- Front band under a mobile robot's top cover, framing the opening that a laser scanner looks through.
- Datum: the scanner's middle on the top plate; x sideways, then distance ahead, then height.
- The front lies in a plane that overhangs: 69 ahead at height 6, 157 ahead at height 125.
- Corners of the cover above: (±206, 157, 125) and (±348, -7, 96). Corners of the body below: (±223, 69, 6) and (±364, -7, 6). The band closes the space between them, round both sides.
- The scanner is a 3D one: it sees 60° to each side, and also above and below the level; its middle is 29 high.
- A 2 mm decorative skin is bonded over the upper part, and its face must end on the surface given.
- Two metal tabs at x = ±102 join the band to the cover from behind.
- Carries only itself. 300 a year, low tooling cost.

The side faces twist, because their upper and lower edges aren't parallel. Sheet metal won't follow that without stretching, but vacuum-formed ABS will, on one cheap tool. I use 3 mm sheet, trimmed on a router and painted black.

The whole band is set back by 2.15 mm, so the 2 mm skin and its glue line finish on the given surface.

The scanner's opening is a notch from below, 372 mm wide up to height 50, narrowing to 312 at height 80. At the scanner's middle the front is about 86 mm ahead, where a 60° view needs 86 x tan 60° = 149 mm each side; the notch gives 186.

That holds for level beams. Straight ahead, the notch's top edge is 124 mm away and 51 above the scanner's middle, so beams pass up to 22°. At 60° to the side they meet the narrowing corner 210 mm away and only 25 above, so they pass up to just 7°. The upper outer corners of the view are lost beyond that. Compare both angles with the scanner's upward view before the notch is cut: a full 60° at height 80 would take 124 x tan 60° = 215 mm each side, which is more than the front has, so the scanner would have to move forward.

Above the notch a strip 34 mm high joins the two halves, and the bonded skin and metal tabs stiffen it. Trimmed corners have a 5.5 mm radius.

The part in build123d (millimetres):

```python
"""Visor: the front band.

The corners below are in the robot's frame: x sideways, y to the rear, z up from the floor.
The brief's datum, the scanner's middle on the top plate, is (0, -475, 1150) there.
The result lies on its front plane: x sideways, y up the face, z out of the robot;
its origin is midway between the cover's two front corners, 157 ahead of the datum and 125 above it.
"""

import functools
from build123d import *

SKIN = 2  # the decorative skin, bonded over the upper part
BOND = 0.15  # glue line; the thin skins bend to their panel while it cures
EDGE_R = 8
SHOULDER_Z = 1156
SHOULDER_X = 364
BROW_Y = -544
BROW_X = 211
RETURN_TOP = (SHOULDER_X, -468, SHOULDER_Z)
CAP_PEAK = (206, -632, 1275)
CAP_CORNER = (348, -468, 1246)
SLOT_X, SLOT_TOP_X, SLOT_Z, BAND_Z = 186, 156, 1230, 1200
BODY_CENTRE = (0, -150, 700)
FAR = 2000
X, Y, Z = Vector(1, 0, 0), Vector(0, 1, 0), Vector(0, 0, 1)


def facet(a, b, c, inside=BODY_CENTRE):
    """The plane through three corners, facing out of the robot."""
    a = Vector(a)
    normal = (Vector(b) - a).cross(Vector(c) - a)
    return facing(a, normal if normal.dot(a - Vector(inside)) > 0 else -normal)


def facing(origin, normal):
    """A plane whose x runs level."""
    level = Z.cross(Vector(normal).normalized())
    return Plane(origin, x_dir=level if level.length > 1e-6 else X, z_dir=normal)


def along(a, b, way, inside=BODY_CENTRE):
    """The facet through two corners that runs along a direction."""
    return facet(a, b, Vector(a) + Vector(way), inside)


def on_facet(plane, x=None, y=None, z=None):
    """The point of a facet of which two coordinates are given."""
    known = Vector(x or 0, y or 0, z or 0)
    way = Vector(x is None, y is None, z is None)
    return known + way * ((plane.origin - known).dot(plane.z_dir) / way.dot(plane.z_dir))


def seen_on(plane, points):
    return [tuple(plane.to_local_coords(Vector(p)))[:2] for p in points]


def whole(half):
    """A symmetric outline from its right half."""
    return [*half, *((-x, v) for x, v in reversed(half) if x)]


def outline_of(points, radius=0):
    """A sketch from its corners, rounded."""
    turn = sum(a[0] * b[1] - b[0] * a[1] for a, b in zip(points, [*points[1:], points[0]]))
    with BuildSketch() as sketch:
        Polygon(*(points if turn > 0 else points[::-1]), align=None)
        if radius:
            fillet(sketch.vertices(), radius)
    return sketch.sketch


def block(x0, x1, y0, y1, z0, z1):
    return Solid.make_box(x1 - x0, y1 - y0, z1 - z0, Plane((x0, y0, z0)))


def twisted_cut(first, second, way, inset, run=(-0.5, 1.4)):
    """All that lies beyond the ruled face between two edges."""
    way, sections = Vector(way).normalized(), []
    for t in run:
        a, b = (Vector(p) + (Vector(q) - Vector(p)) * t for p, q in (first, second))
        a, b = a + (a - b) * 0.3 - way * inset, b + (b - a) * 0.6 - way * inset
        sections.append(Wire.make_polygon([a, b, b + way * 300, a + way * 300]))
    return Solid.make_loft(sections, ruled=True)


@functools.cache
def grown(core, inset, radius=EDGE_R):
    """A skin body, inset from the outside: its sharp core with all edges rounded."""
    with BuildPart() as body:
        add(core())
        offset(amount=radius - inset, kind=Kind.ARC)
    return body.part.transform_geometry(Matrix()) if core is visor_core else body.part  # its twisted corners become splines


VISOR_FACE = along((0, *CAP_PEAK[1:]), (0, BROW_Y, SHOULDER_Z), X)
VISOR_FOOT = (BROW_X + 12, BROW_Y, SHOULDER_Z)
OVERLAY = -SKIN - BOND


def visor_core(inset=EDGE_R):
    corner = twisted_cut((CAP_PEAK, VISOR_FOOT), (CAP_CORNER, RETURN_TOP), (0.6, -0.75, -0.25), inset, (-1.2, 2))
    with BuildPart() as visor:
        add(VISOR_FACE.location * block(-372, 372, -205, 10, -135, -inset))
        add([corner, corner.mirror(Plane.YZ)], mode=Mode.SUBTRACT)
    return visor.solids().sort_by(SortBy.VOLUME)[-1]


def visor_outline(low_z=SHOULDER_Z + 1, drop=12):
    """The band's outline on its front plane: from low_z to just under the cover, notched for the scanner."""
    def between(top, foot, z):
        return Vector(top) + (Vector(foot) - Vector(top)) * ((z - top[2]) / (foot[2] - top[2]))

    half = [on_facet(VISOR_FACE, x=SLOT_TOP_X, z=SLOT_Z), *(on_facet(VISOR_FACE, x=SLOT_X, z=z) for z in sorted({BAND_Z, low_z}, reverse=True)),
            between(CAP_PEAK, VISOR_FOOT, low_z), between(CAP_CORNER, RETURN_TOP, low_z) - (X + Y * 0.7) * 9,
            between(CAP_CORNER, RETURN_TOP, CAP_CORNER[2] - drop) - (X + Y) * 9, between(CAP_PEAK, VISOR_FOOT, CAP_PEAK[2] - drop + 1)]
    return outline_of(whole(seen_on(VISOR_FACE, half)), 5.5)


VISOR_WALL = 3
seat = VISOR_FACE
core = visor_core
outer = -OVERLAY
wall = VISOR_WALL
outline = visor_outline()
depth = FAR

with BuildPart() as part:
    extrude(Pos(0, 0, -depth) * outline, amount=depth + 20, dir=Z)
    add(seat.location.inverse() * grown(core, outer), mode=Mode.INTERSECT)
    add(seat.location.inverse() * grown(core, outer + wall), mode=Mode.SUBTRACT)
    add(part.solids().sort_by(Axis.Z)[-1], mode=Mode.REPLACE)

result = part.part
```
